Liquid leaves a drone's spray tank through this cap, which screws onto a downward neck and carries the hose elbow; the pump sucks through it, so no air may leak in, and it must come off by hand for cleaning. From the tank's face, the neck has a flange 3.5 mm thick, then a 42 mm male thread of 2 mm pitch and a 4 mm plain pilot up to its rim at 19 mm, around a 34 mm bore, and a 2 mm flat rubber ring on that rim should be squeezed to 1.6 mm. The elbow has a G1/4 stud 9 mm long; the liquid is neutral detergent or thinned water-based paint, and 1,000 caps are needed a year.

PP resists the liquids and moulds well, and the load is only a little suction and the tug of a hose.

The cap is 16.6 mm deep inside. With the ring squeezed to 1.6 mm, its edge stands 4 mm from the tank's face and clears the 3.5 mm flange, so the rubber stops the cap and not the flange. The wall is 2.6 mm, and twelve ribs give wet fingers a grip.

The elbow's thread needs more length than the wall offers, so a boss thickens the cap's end to 9 mm there. It leaves about 3 mm of plastic round the G1/4 thread and takes the whole stud. That thread is parallel and does not seal by itself, so under a bare hexagon the pump would suck air in along it. I have therefore asked the elbow's designer for the kind with an O-ring held in a groove under its hexagon. The ring presses on the boss's flat end, which gives it a land 2.8 mm wide, from the thread's mouth at 13.2 mm across to the boss's edge at 18.8 mm. The hexagon still comes down on the boss, so the whole stud goes in.

Both threads are cut after moulding, in cored holes. That spares the mould its unscrewing cores, which 1,000 caps a year would hardly repay.

CAD program (CadQuery, mm):

```python
"""Outlet cap, drawn mouth down. Its open edge lies on z = 0, 4 mm from the tank's face; z points away from the tank, which is down on the drone.
Its boss is tapped for the elbow, whose O-ring seals on the boss's flat end."""

import cadquery as cq

RUN_OUT = 1.7
THREAD_LEAD = 2  # pitches: a spigot's pilot and a socket's counterbore, which clear the mate's run-out
LONGEST_RUN_OUT, LONGEST_LEAD = 4.8, 4.5  # mm: a coarse thread is cut slowly and needs no more
OUTLET_D = 42
OUTLET_H = 19
OUTLET_PITCH = 2
OUTLET_WALL = 2.6
SEAL_SQUEEZED = 1.6
CAP_GAP = 4


def run_out(pitch):
    return min(RUN_OUT * pitch, LONGEST_RUN_OUT)


def thread_lead(pitch):
    return min(THREAD_LEAD * pitch, LONGEST_LEAD)


def tapped_line(d, pitch, depth):
    """(radius, depth) points from the mouth to the floor of a cored hole that is threaded after moulding."""
    r, core, start, end = d / 2, (d - pitch) / 2, thread_lead(pitch), depth - run_out(pitch)
    return [(r + 0.5, 0), (r + 0.2, start), (r, start), (r, end), (core, end), (core - 0.03, depth)]


def grip_ribs(r0, r1, z0, z1, count, width=2.6):
    """Ribs round a cap or sleeve, their crests falling from r0 at z0 to r1 at z1."""
    rib = (
        cq.Workplane("XY", origin=(0, 0, z0))
        .center(r0 - 1.2, 0)
        .rect(2.4, width)
        .workplane(offset=z1 - z0)
        .center(r1 - r0, 0)
        .rect(2.4, width / 2)
        .loft()
    )
    return [rib.rotate((0, 0, 0), (0, 0, 1), 360 * k / count) for k in range(count)]


def screw_cap(d, pitch, depth, wall, ribs):
    """A ribbed cap, open on z = 0."""
    r = d / 2 + wall
    cap = (
        cq.Workplane("XZ")
        .polyline([*tapped_line(d, pitch, depth), (0, depth), (0, depth + wall), (r - 0.2, depth + wall), (r + 0.2, 0)])
        .close()
        .revolve(360, (0, 0), (0, 1))
        .faces(">Z")
        .edges()
        .fillet(2)
    )
    for rib in grip_ribs(r + 1.8, r + 1.2, 0, depth, ribs, 3):
        cap = cap.union(rib)
    return cap


OUTLET_DEPTH = OUTLET_H - CAP_GAP + SEAL_SQUEEZED
G_QUARTER = 13.16
OUTLET_BOSS = 9

boss = cq.Workplane("XY", origin=(0, 0, OUTLET_DEPTH)).circle((G_QUARTER + 6) / 2).extrude(OUTLET_BOSS, taper=1)
bore = cq.Workplane("XY").circle(G_QUARTER / 2).extrude(OUTLET_DEPTH + OUTLET_BOSS)

result = screw_cap(OUTLET_D, OUTLET_PITCH, OUTLET_DEPTH, OUTLET_WALL, 12).union(boss).cut(bore)
```
